Half of a small universal joint between a robot's leg and its platform; thirty a year.

Datum: the joint's centre, with z toward the platform.
- A bronze cube of 10.9 mm sits at the centre. A hardened 6 mm pin, 21 mm long, is pressed through it along x and must turn in this part, greased, with no more than 0.01 mm of play.
- The opposing fork is 22 mm round and holds the cube along y. Its ears have the same flanks and bevels as this part's, and are rounded 5 mm beyond its pin's axis. Both axes swing 30 degrees each way at once, and the forks may not touch.
- Platform block: a flat seat at z = 22 with a 10 mm reamed bore. An M5 cone-point screw comes in from the side (+y) at z = 26.5. It must set the part's angle and hold it in.
- Push 1,000 N, pull under 100 N, reversing at up to 1.6 Hz for long tests.

Play matters more than strength, because each reversal would shift the specimen. The ears are hardened and honed to their own pin, 0.01 mm over it. Under 1,000 N they bear about 18 MPa, which 42CrMo4 takes with grease.

The piece is turned 22 mm round, then slotted 11 mm wide for the cube. The slot's round root ends at z = 12.5, which leaves 9.5 mm of solid hub. Push presses the pin toward that hub. The 2 mm of metal beyond the pin sees only the pull, so the ears can end in a 5 mm radius. Their inner edges are bevelled at 45 degrees to an 8.5 mm land, to pass the other fork at full double swing.

With the shoulder home on its seat, the push leaves through it at about 4 MPa. A plain 9.97 mm stub, 9 mm long, slides into the block, and a 90 degree dimple takes the cone point. The dimple is at z = 26.2, 0.3 mm nearer the shoulder than the screw. If it were level with the screw, with 0.1 mm of tolerance on each, the cone could hold the shoulder up to 0.2 mm off its seat, and the push would then bear on the screw's point. With the 0.3 mm, at least 0.1 mm of offset is left, so the screw always draws the shoulder home.

CAD program (build123d, mm):

```python
"""Upper fork."""

import math
from build123d import *

CLOSE = 0.03  # play of the stub in the block's bore
PIN_PLAY = 0.01  # the forks' ears are honed to their own cross pins
FORK_D, FORK_GAP, FORK_ROOT, FORK_TIP, FORK_FLANK, FORK_BLEND = 22, 11, 7, 5, 12, 5.5
EAR_LAND, EAR_BEVEL_L, EAR_BEVEL_R = 8.5, 5, 5  # an ear's inner face between its 45 degree bevels; how far past the pin they go, and their run-out
EAR_BEVEL_Y = (EAR_LAND - FORK_GAP) / 2 + EAR_BEVEL_R * math.sqrt(2)  # where the axes of two run-outs meet, in the middle of the slot
UPPER_FORK_L, LOWER_FORK_L = 22, 28
STUB_D = 10
STUB_L = 9
STUB_DIMPLE = 4
STUB_DRAW = 0.3  # the dimple lies this much nearer the shoulder than the block's screw, which so draws the shoulder home
BIG_PIN = 6
DOWN = (Align.CENTER, Align.CENTER, Align.MAX)


def sin(degrees):
    return math.sin(math.radians(degrees))


def cos(degrees):
    return math.cos(math.radians(degrees))


def tan(degrees):
    return math.tan(math.radians(degrees))


def square_of(side):
    return [(a * side / 2, b * side / 2) for a, b in ((1, 1), (-1, 1), (-1, -1), (1, -1))]


UPPER_FORK = [(0, -FORK_TIP), (FORK_D, -FORK_TIP), (FORK_D, UPPER_FORK_L, 0.3), (STUB_D - CLOSE, UPPER_FORK_L),
              (STUB_D - CLOSE, UPPER_FORK_L + STUB_L, 0.7), (0, UPPER_FORK_L + STUB_L)]


def corners(profile):
    """A half section as (radius, z), with its chamfers cut."""
    plain, out = [Vector(p[0] / 2, p[1]) for p in profile], []
    for k, (p, here) in enumerate(zip(profile, plain)):
        sides = (plain[k - 1], plain[(k + 1) % len(plain)])
        out += [here + (q - here).normalized() * p[2] for q in sides] if len(p) > 2 else [here]
    return [(p.X, p.Y) for p in out]


def half_section(profile):
    with BuildSketch(Plane.XZ) as section:
        with BuildLine():
            Polyline(corners(profile), close=True)
        make_face()
    return section.sketch


STUB_LOCK = Plane((0, STUB_D / 2, UPPER_FORK_L + STUB_L / 2), z_dir=(0, 1, 0))  # in an upper fork: where the block's screw meets the stub


def ear_outline():
    """A fork seen along its pin: a round tip, two flanks and their blends into the hub."""
    touch = (FORK_TIP * cos(FORK_FLANK), -FORK_TIP * sin(FORK_FLANK))
    shoulder = FORK_ROOT + FORK_GAP / 2
    root = (touch[0] + (shoulder - touch[1]) * tan(FORK_FLANK), shoulder)
    half = [touch, root, (FORK_D, shoulder), (FORK_D, 2 * LOWER_FORK_L)]
    with BuildSketch() as outline:
        with BuildLine():
            Polyline(*half, *[(-x, y) for x, y in reversed(half)])
            ThreePointArc((-touch[0], touch[1]), (0, -FORK_TIP), touch)
        make_face()
        fillet([v for v in outline.vertices() if abs(abs(v.X) - root[0]) < 0.01], FORK_BLEND)
    return outline.sketch


def fork(profile, pin):  # the slot's root is round
    """Its ears are hardened and honed, and run greased on their pin. Their inner edges are bevelled, to pass the other fork's with both pins at full swing."""
    with BuildPart() as piece:
        revolve(half_section(profile), Axis.Z)
        extrude(Plane.YZ * ear_outline(), FORK_D, both=True, mode=Mode.INTERSECT)
        with BuildSketch(Plane.XZ):
            SlotCenterToCenter(2 * FORK_ROOT, FORK_GAP, rotation=90)
        extrude(amount=FORK_D, both=True, mode=Mode.SUBTRACT)
        for x, y in square_of(2):
            with BuildSketch(Plane((0, y * EAR_BEVEL_Y, 0), x_dir=(0, 0, 1), z_dir=(x, y, 0))):
                SlotCenterToCenter(2 * EAR_BEVEL_L, 2 * EAR_BEVEL_R)
            extrude(amount=FORK_D, mode=Mode.SUBTRACT)
        with Locations(Plane.YZ):
            Hole((pin + PIN_PLAY) / 2)
    return piece.part


with BuildPart() as piece:
    add(fork(UPPER_FORK, BIG_PIN))
    with Locations(Pos(0, 0, -STUB_DRAW) * STUB_LOCK.location):
        Cone(0, STUB_DIMPLE / 2, STUB_DIMPLE / 2, align=DOWN, mode=Mode.SUBTRACT)

result = piece.part
```
